- Softens the end of the opening stroke in a small air gripper.
- Datum: the front face of a brass ring, 5.6 mm across, fixed on the piston rod.
- The rod through the bumper is 1.96 mm. The bumper must stay against the ring without turning loose or drifting along the rod.
- At the end of the stroke a fixed brass face stands 1.0 mm in front of the datum. It is flat from 2.4 to 5.7 mm diameter.
- There the bore around the bumper is 6.4 mm, and air must flow past.
- Steady push at the stop: 17 N, with a blow before it, up to 180 times a minute.
- Greased air, up to 60 °C.
- 12,000 a year.

A plain ring does this job, moulded in urethane (TPU), which is elastic and stands repeated blows.

The thickness is 1 mm, set by the gap left at the end of the stroke. The bore is 1.8 mm, so it stretches by 0.16 mm over the rod and grips it without glue or a groove.

I keep the outside to 4.5 mm. That leaves 0.55 mm inside the ring's edge, where the urethane can bulge when it is struck, and nearly 1 mm to the bore for air. The fixed face touches it between 2.4 and 4.5 mm diameter, about 11 mm², so the steady 17 N presses with only 1.5 MPa. The gate is on the rim, not on a working face.

The model, in build123d:

```python
"""Bumper."""

from build123d import *

BUMPER_D, BUMPER_BORE_D, BUMPER_T = 4.5, 1.8, 1  # stretched on the rod
UPWARD = (Align.CENTER, Align.CENTER, Align.MIN)

with BuildPart() as bumper:
    Cylinder(BUMPER_D / 2, BUMPER_T, align=UPWARD)
    Hole(BUMPER_BORE_D / 2)

result = bumper.part
```
